- Shuts the belt room in one side of a robot's forearm against spatter, dust and fingers.
- Datum: wrist pivot on the forearm's rim face; x toward the elbow, z up.
- Rim outline: a 54 mm radius round the pivot, then tangents to a rounded outline with corners (235, 97), (348, 97), (370, 62), (370, -12), (316, -12), (256, 11), whose radii are 200, 40, 40, 24, 60 and 90 mm in that order. The rim is 7 mm wide.
- M4 threads, 10 mm deep in 12 mm bosses, at (-45, -14), (24, 52), (121, 69), (202, 84), (279, 90), (363, 38), (344, -5), (240, 13), (113, -18), (20, -43).
- Pulleys stand 2.7 mm out of the rim.
- Taken off for belt changes; knocked by clamps. Nothing should snag on the outside.
- 300 a year.

A flat sheet would touch the pulleys, which stand 2.7 mm proud, and pressing a dish over 400 mm long takes a tool that 300 a year won't repay. A sand casting in A356 gives the recess for the price of a pattern.

The cover is 8 mm thick at its edge and hollowed to a 3.5 mm skin. The hollow is 4.5 mm deep and leaves the pulleys 1.8 mm. Only the joint face and the screw holes are machined. Its land copies the forearm's rim and bosses, so the two faces meet all round and can be bedded on sealant.

The ten M4 heads lie in counterbores with 3.6 mm of metal under them and end 0.4 mm below the surface. With the 3 mm rounded outer edge, that leaves nothing for a clamp or hose to catch. M4 x 12 screws enter the forearm 8.4 mm.

CAD program (CadQuery, mm):

```python
"""Near cover. Origin on the wrist pivot, in the joint face; x toward the elbow, y up (the brief's z), z out of the forearm."""

import math
import cadquery as cq

STOCK = 2  # on machined faces of castings
CLEAR = {2: 2.4, 3: 3.4, 4: 4.5, 5: 5.5, 6: 6.6, 8: 9, 10: 11, 12: 13.5}
SINK = {3: 6.2, 4: 8, 5: 9.5}  # counterbores
FORK_R = 54
COVER_T = 8
FORK_SIDE = [((235, 97), 200), ((348, 97), 40), ((370, 62), 40), ((370, -12), 24), ((316, -12), 60), ((256, 11), 90)]  # corners and radii
RIM_W, FORK_BOSS = 7, 12
FORK_SCREWS = [(-45, -14), (24, 52), (121, 69), (202, 84), (279, 90), (363, 38), (344, -5), (240, 13), (113, -18), (20, -43)]


def polar(r, angle):
    return r * math.cos(math.radians(angle)), r * math.sin(math.radians(angle))


def tangent(point, r, side):
    """Where a line from the point touches a circle about the origin."""
    return polar(r, math.degrees(math.atan2(point[1], point[0]) + side * math.acos(r / math.hypot(*point))))


def nearest(shapes, point):
    return min(shapes, key=lambda s: (s.Center() - cq.Vector(*point)).Length)


def fork_side(inset=0):
    """The arched side of the fork, in X and Y."""
    points = [p for p, r in FORK_SIDE]
    top, bottom = tangent(points[0], FORK_R, 1), tangent(points[-1], FORK_R, -1)
    side = (
        cq.Workplane("XY")
        .polyline([top, *points, bottom])
        .threePointArc((-FORK_R, 0), top)
        .wire()
        .val()
    )
    for point, r in FORK_SIDE:
        side = side.fillet2D(r, [nearest(side.Vertices(), point)])
    if inset:
        side = side.offset2D(-inset, "arc")[0]
    return side


def belt_room_outline(draft=0):
    outline = cq.Face.makeFromWires(fork_side(RIM_W + draft))
    bosses = [
        cq.Face.makeFromWires(cq.Wire.makeCircle(FORK_BOSS / 2 + draft, cq.Vector(x, y, 0), cq.Vector(0, 0, 1)))
        for x, y in FORK_SCREWS
    ]
    return outline.cut(*bosses).clean().Faces()[0].outerWire()


COVER_SKIN, COVER_SEAT = 3.5, 3.6


def cover_skin():
    sections = [fork_side(inset).translate(cq.Vector(0, 0, z)) for z, inset in ((-STOCK, 0), (COVER_T, 0.6))]
    return cq.Workplane(obj=cq.Solid.makeLoft(sections, True)).faces(">Z").edges().fillet(3)


def cover_room():
    sections = [
        belt_room_outline(draft).translate(cq.Vector(0, 0, z))
        for z, draft in ((-STOCK, 0), (COVER_T - COVER_SKIN, 0.3))
    ]
    return cq.Workplane(obj=cq.Solid.makeLoft(sections, True))


stock = cq.Workplane("XY", origin=(-80, -80, -STOCK)).box(480, 200, STOCK, centered=False)
cover = cover_skin().cut(cover_room()).cut(stock)

result = (
    cq.Workplane("XY", origin=(0, 0, COVER_T))
    .add(cover.val())
    .pushPoints(FORK_SCREWS)
    .cboreHole(CLEAR[4], SINK[4], COVER_T - COVER_SEAT, COVER_T)
)
```
